This is the left-hand support of a wall-mounted transfer switch of 40 kg, in cabinet air of 50 °C. Depths run from the wall, heights from the centre line.

- Wall: M10 studs at heights ±110, 15 mm left of the decks' end faces.
- Two contact decks, centred at depths 240 and 108: M6 bolts 19 mm before and behind, and 7.85 mm spigots 7 mm behind, all at heights ±57. Copper links already space the decks at the bottom.
- Front cover: tabs 24 x 2.5 mm at depth 270, heights ±35.
- Left cap, from depth 206 on: M4 screws at depth 244, heights ±68.
- M8 hoist ring at depth 170, height 55, taking 200 N. M8 earth stud at depth 45, height -55.
- Stowed handle outside: M4 clips at 52/34.5 and 184/-11.

Beside the live pads, insulating fins reach ±98; anything conductive must end 14 mm short of that. 1,500 a year.

The bracket joins wall, decks and covers, so one folded plate can do it all. I cut it from 2.66 mm S235, bend it and zinc it.

The foot turns outward, 26 mm wide and 245 mm high, so the studs stay within reach beside the decks. Beside the pads the steel stays within ±84, which leaves at least 14 mm to the fins' ends. Ahead of the pads it widens again to ±99 to back the left cap.

Two return flanges, 22 mm wide, run from depth 25 to 202. They stiffen the plate and keep a hand on the stowed handle away from the nearest pads. They stop 4 mm short of the cap.

The upper spigot holes are slots along the height, so they fix each deck in depth only. At the bottom the rear deck has a round hole. The front deck has a slot along the depth there, because a second fixed hole would fight the copper links.

The hoist ring's thread is in a welded nut, as 2.66 mm is too thin for M8.

The part in CadQuery (millimetres):

```python
"""Left bracket, lying flat: x (h in the names) runs out from the wall, y (v) up from the centre line, z to the left from the decks' end faces."""

from math import cos, radians, sin
import cadquery as cq


def sizes(**named):
    """The sizes of one feature, by name."""
    return named


def polar(r, angle, about=(0, 0)):
    a = radians(angle)
    return about[0] + r * cos(a), about[1] + r * sin(a)


PLATE = 2.66
CLEAR = {3: 3.4, 4: 4.5, 5: 5.5, 6: 6.6, 8: 9, 10: 11}
SLIP = 0.3
SHEET_ROOT = 5
DECKS = [240, 108]  # terminal planes of source I and source II
CLAMP_V = 57
DECK_LEFT = -229
DECK_H = 30
DECK_SPIGOT = sizes(d=8, play=0.15, length=2.4, h=7, slot=1)  # two on each end of a base, so far behind the terminal plane
END_BOLT_H = 19
FACE_H, COVER_H, COVER_WALL, COVER_SEAM = 282, DECKS[0] + DECK_H, 2.5, 0.2
COVER_TAB_V = 35
COVER_TAB = 24
TAB_SLOT = sizes(width=COVER_TAB + 2 * SLIP, height=COVER_WALL + COVER_SEAM)
LEFT_CAP_V = 99
LEFT_CAP_CORNER = 2
LEFT_CAP_DEPTH = 76
LEFT_CAP_SCREW_V = 68
LEFT_CAP_H = FACE_H - LEFT_CAP_DEPTH / 2
FOOT_V, FOOT_WIDTH, FOOT_CORNER = 122.5, 26, 2
MOUNT = sizes(width=616, height=220)  # four M10
GUSSET = sizes(start=14, left=18, right=30)  # depths between which the brackets narrow from their feet
RETURN = sizes(v=84, start=25, end=202, width=22)  # flanges that stiffen the left bracket and keep the hand off pole A
HORN = sizes(start=258, end=270)  # past the pads the left bracket widens to the cover
BAY_RIGHT = 357
EARTH_V = -55
EARTH_LEFT_H = 45
LIFT_AT = (170, 55)  # an M8 hoist ring on each bracket, over the centre of mass
LIFT_NUT = sizes(pilot=10.5, pilot_length=0.9, flats=14, height=6.5)  # DIN 929
HANDLE_AT = (33, 41)
HANDLE_WAY = -19
HANDLE_CLIPS = [polar(r, HANDLE_WAY, HANDLE_AT) for r in (20, 160)]
CLINCH_STANDOFFS = {3: 4.2, 4: 7.1}
SIDES = (1, -1)


def pierce(plate, d, *places):
    return plate.cut(cq.Workplane("XY").pushPoints(places).circle(d / 2).extrude(PLATE))


def both_sides(edge):
    return edge + [(x, -y) for x, y in edge[::-1]]


def flange(corner, out, up, width, length, t):
    """A right-angle bend with an inside radius of t; corner is the middle of its sharp outside edge."""
    normal = cq.Vector(*out).cross(cq.Vector(*up))
    centre = (-2 * t, 2 * t)
    return (
        cq.Workplane(cq.Plane(corner, out, normal))
        .moveTo(-2 * t, 0)
        .threePointArc(polar(2 * t, -45, centre), (0, 2 * t))
        .lineTo(0, length)
        .lineTo(-t, length)
        .lineTo(-t, 2 * t)
        .threePointArc(polar(t, -45, centre), (-2 * t, t))
        .close()
        .extrude(width / 2, both=True)
    )


DECK_BOLTS = [(h + a * END_BOLT_H, b * CLAMP_V) for h in DECKS for a in SIDES for b in SIDES]


def spigot_holes(plate):
    """Each deck is fixed in h at its upper spigot and in v at its lower. There the front deck is free in h, so that the load links alone space it from the rear one."""
    d, h, slot = DECK_SPIGOT["d"], DECK_SPIGOT["h"], DECK_SPIGOT["slot"]
    upper = cq.Workplane("XY").pushPoints([(deck - h, CLAMP_V) for deck in DECKS]).slot2D(slot + d, d, 90).extrude(PLATE)
    lower = cq.Workplane("XY").pushPoints([(DECKS[0] - h, -CLAMP_V)]).slot2D(slot + d, d).extrude(PLATE)
    return pierce(plate.cut(upper).cut(lower), d, (DECKS[1] - h, -CLAMP_V))


def foot():
    """The mounting flange, folded along z from the bracket's inner face."""
    holes = (
        cq.Workplane("YZ")
        .pushPoints([(s * MOUNT["height"] / 2, (MOUNT["width"] - BAY_RIGHT + DECK_LEFT) / 2) for s in SIDES])
        .circle(CLEAR[10] / 2)
        .extrude(PLATE)
    )
    return (
        flange((0, 0, 0), (-1, 0, 0), (0, 0, 1), 2 * FOOT_V, FOOT_WIDTH, PLATE)
        .edges("|X and >Z")
        .fillet(FOOT_CORNER)
        .cut(holes)
    )


edge = RETURN["v"] - 2 * PLATE
knees = [(GUSSET["start"], FOOT_V), (GUSSET["left"], edge), (HORN["start"], edge), (HORN["end"], LEFT_CAP_V)]
part = (
    cq.Workplane("XY")
    .polyline(both_sides([(2 * PLATE, FOOT_V), *knees, (FACE_H, LEFT_CAP_V)]))
    .close()
    .extrude(PLATE)
    .edges("|Z")
    .edges("not(<X or >X)")
    .fillet(SHEET_ROOT)
    .edges("|Z and >X")
    .fillet(LEFT_CAP_CORNER)
)
part = pierce(part, CLEAR[6], *DECK_BOLTS)
part = spigot_holes(part)
part = pierce(part, CLINCH_STANDOFFS[4], *[(LEFT_CAP_H, s * LEFT_CAP_SCREW_V) for s in SIDES])
part = pierce(part, 4, *HANDLE_CLIPS)
part = pierce(part, LIFT_NUT["pilot"], LIFT_AT)
part = pierce(part, CLEAR[8], (EARTH_LEFT_H, EARTH_V))
part = part.cut(
    cq.Workplane("XY")
    .pushPoints([(COVER_H + (TAB_SLOT["height"] - SLIP / 2) / 2, v) for v in (COVER_TAB_V, -COVER_TAB_V)])
    .rect(TAB_SLOT["height"] + SLIP / 2, TAB_SLOT["width"])
    .extrude(PLATE)
)
part = part.union(foot())
for s in SIDES:
    part = part.union(
        flange(
            ((RETURN["start"] + RETURN["end"]) / 2, s * RETURN["v"], 0),
            (0, s, 0),
            (0, 0, 1),
            RETURN["end"] - RETURN["start"],
            RETURN["width"],
            PLATE,
        )
    )

result = part
```
